Close the outer end of a crank's hollow, spinning hand grip, and give the grip its second bearing on the rod.

Everything is measured outward from the shoulder at the grip's end:
- The grip is 23.2 mm in diameter there. A spigot, 19.9 mm in diameter and 7 mm long, stands on the shoulder. It has a ring bead 20.7 mm in diameter at 2.6, sloping down to 5.4.
- The crank's rod is 7 mm in diameter and ends at 20.2. The grip turns on it, and its other bearing is near the crank's bend.
- The grip must not slide inward against the bend; only the rod's end can prevent that. Allow about 0.3 mm of end play.

The palm rests on this part and may load it with the whole 40 N of the hand. It gets wet and greasy, and is never taken off. We build 100,000 cranks a year.

Polypropylene stretches over a bead without cracking and slides on steel, so one plain moulding does all three jobs. It needs only a two-part mould: the snap groove strips off the core.

The skirt is 24 mm in diameter with a 2 mm wall. Its 20 mm mouth stretches by about 3.5 % over the bead, which then sits in a matching groove.

The outer end is domed with a 10 mm radius for the palm, and the whole cap is 23 mm long.

Inside, a thin tube runs on the rod's end, with 0.2 mm a side at its mouth and slightly less at the bottom. Past the 0.6 mm flare of its mouth it holds 7.1 mm of rod, so 40 N presses with 40 / (7 × 7.1) = 0.8 MPa. The tube's floor lies at 20.5 mm. It meets the rod's end after 0.3 mm and so keeps the grip off the bend.

CAD program (FreeCAD, mm):

```python
"""Grip cap."""

import math

import FreeCAD as App
import Part
from FreeCAD import Vector

PLAY = 0.2  # a side, between the socket and the rod
ROD_D = 7
GRIP_WALL = 2
CAP_L = 23
CAP_R = 12
BEAD = 0.4
CAP_SEAT = 20.5


def point(along, radius):
    return Vector(radius, 0, along)


def bead(start, r):
    # Outline points of the ring that snaps the cap on the grip
    return [point(start + 2.1, r - 0.05), point(start + 2.6, r + BEAD), point(start + 5.4, r - 0.1)]


def corner_arc(before, corner, after, r):
    # Start, middle and end of the arc that rounds a corner
    a = (before - corner).normalize()
    b = (after - corner).normalize()
    half = a.getAngle(b) / 2
    setback = r / math.tan(half)
    middle = corner + (a + b).normalize() * (r / math.sin(half) - r)
    return corner + a * setback, middle, corner + b * setback


def revolve(wire):
    return Part.Face(wire).revolve(Vector(0, 0, 0), Vector(0, 0, 1), 360)


bore, socket, mouth = CAP_R - GRIP_WALL, ROD_D / 2 + PLAY, CAP_SEAT - 8

# Outlines are (along, radius) points
rim = point(0, CAP_R)
top = point(CAP_L, 0)
ceiling = point(CAP_L - GRIP_WALL, 0)
ring = bead(0, bore)[::-1]
outer = corner_arc(rim, point(CAP_L, CAP_R - 0.4), top, 10)
inner = corner_arc(ceiling, point(CAP_L - GRIP_WALL, bore - 0.4), ring[0], 8)
outline = Part.Wire(
    [
        Part.Arc(*outer).toShape(),
        *Part.makePolygon([outer[2], top, ceiling, inner[0]]).Edges,
        Part.Arc(*inner).toShape(),
        *Part.makePolygon([inner[2], *ring, point(0, bore), rim, outer[0]]).Edges,
    ]
)
cap = revolve(outline)

# Socket that runs on the rod's end and keeps the grip off the bend
rod_socket = revolve(
    Part.makePolygon([
        point(mouth, socket + 0.4),
        point(mouth, socket + 1.3),
        point(CAP_SEAT + 0.6, socket + 1.4),
        point(CAP_SEAT + 0.6, 0),
        point(CAP_SEAT, 0),
        point(CAP_SEAT, socket - 0.07),
        point(mouth + 0.6, socket),
        point(mouth, socket + 0.4),
    ])
)

result = cap.fuse(rod_socket)
Part.show(result)
```
